- The front shell of a three-digit gripper: it forms the palm, fills the gap between two fingers and houses a camera.
- Datum: finger base axis, on the middle plane. x to the wrist, y to the back, z across.
- Two frame plates at z = ±17 to ±21, joined by 6 mm hexagon posts at (10.5, 2.5) and (10, 26). The first post has M2 cross holes at z = ±4.5.
- Palm pad: 33 x 74 mm, bonded on, from (4, -9.6) at -9 degrees. It takes 111 N.
- Behind the palm, each plate's edge passes 2.65 mm from (20, -9.1), and 2.3 mm inside the pad's seat near its rear.
- Outside the plates, from z = ±23.5, each finger's rocker and its bush come within 2.8 mm of (20, -9.1).
- Each plate has a lug at its back edge, out to z = ±28. The lug's front lies 55 mm from the datum, measured along 45 degrees.
- Side covers meet it at z = ±36, with 2.2 mm tapping screws at (20, -9.1).
- Camera: 16 mm square, lens front at (-12, 20), looking along 240 degrees.
- Both fingers swing through 60 degrees outside the plates.
- Indoor use; 40 a year.

This is a thin, hollow, curved shell with slots on both sides. Printed in PA12 powder it needs neither draft nor support. Walls are 1.6 mm, and the palm is 2 mm.

A 2 mm nylon wall should not carry 111 N alone, so it leans on the plates. A 5 mm bar runs across behind the palm and lies 0.15 mm from each plate's edge; the rear of the wall has 0.3 mm. Under load both gaps close and the metal takes over. Outside the plates the bar slims to 4.4 mm, and the slopes between lead the plates on at assembly. Its ends take the covers' screws.

Hexagon pockets, 0.3 mm over size, fit both posts. They locate the shell and keep the posts from turning. Two M2 screws into the post nearer the palm hold it.

Slots at both sides let the fingers swing. The camera sits on small posts behind its window, under a separate cap.

The part in CadQuery (millimetres):

```python
"""Nose."""

import math
import cadquery as cq


def polar(r, angle):
    return cq.Vector(r * math.cos(math.radians(angle)), r * math.sin(math.radians(angle)), 0)


def heading(v):
    return math.degrees(math.atan2(v.y, v.x))


def upright(at, angle):
    """A plane through at whose x lies at angle and whose z is the product's."""
    return cq.Plane(origin=at, xDir=polar(1, angle), normal=(0, 0, 1))


def facing(at, angle):
    """A plane through at that looks along angle, with its y up."""
    return cq.Plane(origin=at, xDir=polar(1, angle + 90), normal=polar(1, angle))


FINGER_Z = 30  # each finger's centre from the middle plane
HANDS = {"Index": 1, "Middle": -1}
HUB_W = 7.5
ROCKER_W = 11
GAP = 0.5  # between links
PRINT_PLAY = 0.3
M2 = 2
CLEAR = {2: 2.4, 2.2: 2.6, 2.5: 2.9, 2.9: 3.4, 3: 3.4, 4: 4.5}
PILOT = {2: 1.6, 2.2: 1.7, 2.5: 2, 2.9: 2.3}
CORE = (FINGER_Z - 3, FINGER_Z + 3)  # layer of each finger's base link and rocker
HUB = (CORE[0] + GAP, CORE[0] + GAP + HUB_W)  # of the base link, over its bush's flange
ROCKER_HUB = (HUB[1] - ROCKER_W, HUB[1])
PLATE = (17, 21)
POSTS, POST_FLATS, POST_ANGLES = [(10.5, 2.5, 0), (10, 26, 0)], 6, (142, 57)  # hexagons, which the nose keeps from turning
COVER_SCREWS = [(20, -9.1), (36, 46.5)]
WALL, SEAM_Z, PALM_WALL = 1.6, 36, 2
SHELL = upright((0, 0, 0), 20)
SHELL_ROWS = [(-11, -8, 9, -40, 40, 7), (2, -11.8, 15.5, -41.3, 41.3, 7), (15, -19, 26, -43, 43, 7), (30, -29, 35.5, -45, 45, 7),
              (50, -47, 44.5, -47.5, 47.5, 7), (70, -59, 53.5, -48, 48, 7), (90, -65, 62, -47, 47, 7), (106, -66, 68, -45, 45, 7)]
PALM = upright((4, -9.6, 0), -9)  # the palm pad's seat, along x
PALM_L = 33
PALM_BAR = (5, 4.4)
NOSE_SEAT, NOSE_SCREWS, NOSE_SCREW_SEAT = facing(POSTS[0], POST_ANGLES[0] + 90), [(0, -4.5), (0, 4.5)], 12.5
NOSE_CAMERA = facing((-12, 20, 0), 240)
NOSE_ROWS = [(0, -12.5, 12.5, -14, 14, 5), (12, -15, 12.5, -15.5, 15.5, 5), (28, -17, 5, -15.5, 15.5, 4), (46, -19, -8, -15.5, 15.5, 4)]
NOSE_SPLIT, NOSE_CAP_FOOT = 7.5, -9.5
NOSE_WING = (50.7, 52.3, 18.5, 23.5)  # along the arm and toward the back: it ends each finger's slot, in front of the frame plate's lug
NOSE_LIP = 0.8  # of the shell behind that wing, which leaves the frame plates room to pass
CAMERA_DEPTH = 7
LENS_D = 8.5
CAMERA_HOLES = [(-5.8, -5.8), (5.8, 5.8), (-5.8, 5.8), (5.8, -5.8)]
NOSE_CAP_SCREWS = CAMERA_HOLES[::2]
ARM = upright((0, 0, 0), 45)  # x along the arm, y toward the back of the hand


def section(x, y0, y1, z0, z1, n):
    """The outline across X at x: y0 to y1 wide, z0 to z1 high. n: 2 an ellipse, 3 full, 6 nearly square."""
    y, half, edges = (y0 + y1) / 2, (y1 - y0) / 2, []
    turns = [k * math.pi / 400 for k in range(401)]
    for high in (z1, z0):
        rise = [abs(math.sin(t)) ** (2 / n) if 0 < k < 400 else 0 for k, t in enumerate(turns)]
        fine = [cq.Vector(x, y + half * math.copysign(abs(math.cos(t)) ** (2 / n), math.cos(t)), high * r) for t, r in zip(turns, rise)]
        run = [0]
        for a, b in zip(fine, fine[1:]):
            run.append(run[-1] + (b - a).Length)
        points, i = [fine[0]], 0
        for k in range(1, 12):
            s = run[-1] * k / 12
            while run[i + 1] <= s:
                i += 1
            points.append(fine[i] + (fine[i + 1] - fine[i]) * ((s - run[i]) / (run[i + 1] - run[i])))
        points.append(fine[-1])
        ways = [cq.Vector(0, 0, way * high).normalized() * (run[-1] / 12) for way in (1, -1)]
        edges.append(cq.Edge.makeSpline(points, tangents=ways, parameters=list(range(13)), scale=False))
    return cq.Wire.assembleEdges(edges)


def rounded(s, depth):
    """Rows that close the end s over depth, flat with an edge of that radius."""
    x, y0, y1, z0, z1, n = s
    out = []
    for f in (0.12, 0.2, 0.3, 0.4, 0.5, 0.6, 0.7, 0.8, 0.87, 0.93, 0.97, 0.99, 1):
        edge = abs(depth) * (1 - f)
        out.append((x + depth * (1 - math.sqrt(1 - f * f)), y0 + edge, y1 - edge, z0 + edge, z1 - edge, n))
    return out


def eased(flat, steps, count):
    """Rows of numbers at even steps, on curves that pass through the given ones and never overshoot them: a loft through uneven sections bulges."""
    rates = [[(v - u) / h for u, v in zip(a, b)] for a, b, h in zip(flat, flat[1:], steps)]
    slopes = [rates[0], *([2 * p * q / (p + q) if p * q > 0 else 0 for p, q in zip(a, b)] for a, b in zip(rates, rates[1:])), rates[-1]]
    for i in range(count):
        s, k = i * sum(steps) / (count - 1), 0
        while k < len(steps) - 1 and s > steps[k]:
            s, k = s - steps[k], k + 1
        t, h = s / steps[k], steps[k]
        yield [(1 + 2 * t) * (1 - t) ** 2 * a + t * (1 - t) ** 2 * h * p + t * t * (3 - 2 * t) * b + t * t * (t - 1) * h * q for a, b, p, q in zip(flat[k], flat[k + 1], slopes[k], slopes[k + 1])]


def even(rows):
    steps = [math.hypot(b[0] - a[0], max(abs(v - u) for u, v in zip(a[1:5], b[1:5]))) for a, b in zip(rows, rows[1:])]
    return list(eased(rows, steps, min(max(round(sum(steps) / 15), 20), 40)))


def laid(rows, wall, start, end, past):
    if wall:
        slope = lambda k, i: (rows[min(k + 1, len(rows) - 1)][i] - rows[max(k - 1, 0)][i]) / (rows[min(k + 1, len(rows) - 1)][0] - rows[max(k - 1, 0)][0])
        inner = [(r[0], *(r[i] + wall * math.hypot(1, slope(k, i)) * (1 if i % 2 else -1) for i in range(1, 5)), r[5]) for k, r in enumerate(rows)]
        rows = inner
    for way, depth in ((1, start), (-1, end)):
        first, rest = (rows[0], rows[1:]) if way > 0 else (rows[-1], rows[-2::-1])
        first = (first[0] + way * (wall if depth else -past * bool(wall)), *first[1:])
        rows = ((rounded(first, way * max(depth - wall, 1)) if depth else [first]) + rest)[::way]
    return even(rows)


def body(rows, wall=0.0, start=None, end=None, past=1.0, at=cq.Plane.XY()):
    """A smooth solid along X through rows (x, y0, y1, z0, z1, n).
    start, end: the edge radius that closes that end inside the first or last x; None cuts it square and leaves it open.
    With wall: the room inside, which runs past an open end. at: where X, Y and Z lie."""
    place = cq.Location(at)
    wires = [section(*r).moved(place) for r in laid(rows, wall, start, end, past)]
    return cq.Workplane(obj=cq.Solid.makeLoft(wires))


def belt(*nodes):
    """The outline that runs anticlockwise round circles (centre, radius)."""
    nodes = [(cq.Vector(c), r) for c, r in nodes]
    runs = []
    for (a, ra), (b, rb) in zip(nodes, nodes[1:] + nodes[:1]):
        angle = heading(b - a) - math.degrees(math.asin((rb - ra) / (b - a).Length))
        runs.append((a + polar(ra, angle - 90), b + polar(rb, angle - 90)))
    outline = cq.Workplane("XY").moveTo(runs[0][0].x, runs[0][0].y)
    for (_, end), (following, _) in zip(runs, runs[1:] + runs[:1]):
        outline = outline.lineTo(end.x, end.y).tangentArcPoint((following.x, following.y), relative=False)
    return outline.close()


def oblong(x0, x1, y0, y1):
    return [(x0, y0), (x1, y0), (x1, y1), (x0, y1)]


def prism(corners, z0, z1, on=cq.Plane.XY()):
    return cq.Workplane(on).workplane(offset=z0).polyline(corners).close().extrude(z1 - z0)


def rods(places, d, z0, z1, on=cq.Plane.XY()):
    return cq.Workplane(on).workplane(offset=z0).pushPoints(places).circle(d / 2).extrude(z1 - z0)


SHELL_NOSE = 4.5
FINGER_SLOT = [(1, -6.9), (-4.3, -6.9), (-7, -11), (-30, 0), (5, 62), (22, 47), (22, 20)]


def shell_body(wall=0.0):
    return body(SHELL_ROWS, wall, start=SHELL_NOSE, at=SHELL)


def camera_seat(part, on, screws):
    """Posts that carry a camera module behind its window."""
    return (
        part.union(rods(screws, 4.4, -CAMERA_DEPTH, -1, on))
        .cut(rods([(0, 0)], LENS_D + 0.4, -CAMERA_DEPTH, 3, on))
        .cut(rods(screws, PILOT[2.2], -CAMERA_DEPTH, -1.2, on))
    )


NOSE_AXIS = upright(NOSE_CAMERA.origin, 60)


def bump(wall=0.0):
    return body(NOSE_ROWS, wall, start=3.5, end=3.5, at=NOSE_AXIS)


def nose_cap_side():
    return prism(oblong(NOSE_SPLIT, 50, NOSE_CAP_FOOT, 20), -20, 20, NOSE_AXIS)


def make_nose():
    """The palm, the wall between the fingers with the middle camera's bump, and the shell's back."""
    half_bar = [(PALM_BAR[0] / 2, PLATE[1] + GAP), (PALM_BAR[1] / 2, ROCKER_HUB[0] - 2 * GAP), (PALM_BAR[1] / 2, SEAM_Z), (0, SEAM_Z)]  # its slopes lead the plates on
    part = shell_body().union(bump())
    part = part.cut(shell_body(WALL)).cut(bump(WALL)).cut(nose_cap_side())
    part = part.cut(prism(oblong(3.3, 43, -20, -5), -12, 12, NOSE_AXIS).edges("|Z").fillet(1))
    part = part.intersect(prism([(-40, -40), (38.5, -40), (38.5, 0), (32, 51), (30.5, 58), (20, 71), (-40, 71)], -SEAM_Z, SEAM_Z))

    part = part.union(prism(oblong(-1, PALM_L + 1.5, 0, PALM_WALL), -SEAM_Z, SEAM_Z, PALM))
    part = part.cut(prism([(0, 0), (PALM_L + 1.5, 0), (PALM_L + 1.5, 5), (PALM_L + 6, 5), (PALM_L + 6, -15), (0, -15)], -SEAM_Z, SEAM_Z, PALM))
    bar = (
        cq.Workplane("XZ", origin=(*COVER_SCREWS[0], 0))
        .polyline([(r, -z) for r, z in half_bar[::-1]] + half_bar)
        .close()
        .revolve(360, (0, 0, 0), (0, 1, 0))
    )
    part = part.union(bar)

    part = part.union(belt((POSTS[0], 5), ((0.5, -6.5, 0), 1.2), ((6, -8.4, 0), 1.2)).extrude(8, both=True))
    part = part.union(belt((POSTS[1], 5), ((23.5, 50, 0), 1.2), ((19.5, 45, 0), 1.2)).extrude(3, both=True))
    for at, angle in zip(POSTS, POST_ANGLES):
        part = part.cut(cq.Workplane(upright(at, angle)).polygon(6, 2 * (POST_FLATS + PRINT_PLAY) / math.sqrt(3)).extrude(PLATE[0], both=True))
    part = part.cut(rods(NOSE_SCREWS, CLEAR[M2], -6, 20, NOSE_SEAT))
    part = part.cut(rods(NOSE_SCREWS, 4.2, NOSE_SCREW_SEAT, 20, NOSE_SEAT))

    for hand in HANDS.values():
        slot = prism(FINGER_SLOT, hand * (PLATE[0] - 0.5), hand * SEAM_Z)
        slot = slot.edges("|Z").edges(cq.selectors.NearestToPointSelector((22, 47, hand * (PLATE[0] - 0.5 + SEAM_Z) / 2))).fillet(3)
        part = part.cut(slot)
        part = part.cut(prism(oblong(NOSE_WING[1] + NOSE_LIP, 80, 10, 30), hand * (PLATE[0] - 0.5), hand * SEAM_Z, ARM))
        part = part.union(prism(oblong(*NOSE_WING), hand * 15, hand * (SEAM_Z - 2), ARM))
        part = part.cut(rods(COVER_SCREWS[:1], PILOT[2.2], hand * (SEAM_Z - 9), hand * SEAM_Z))
    return camera_seat(part, NOSE_CAMERA, NOSE_CAP_SCREWS)


result = make_nose()
```
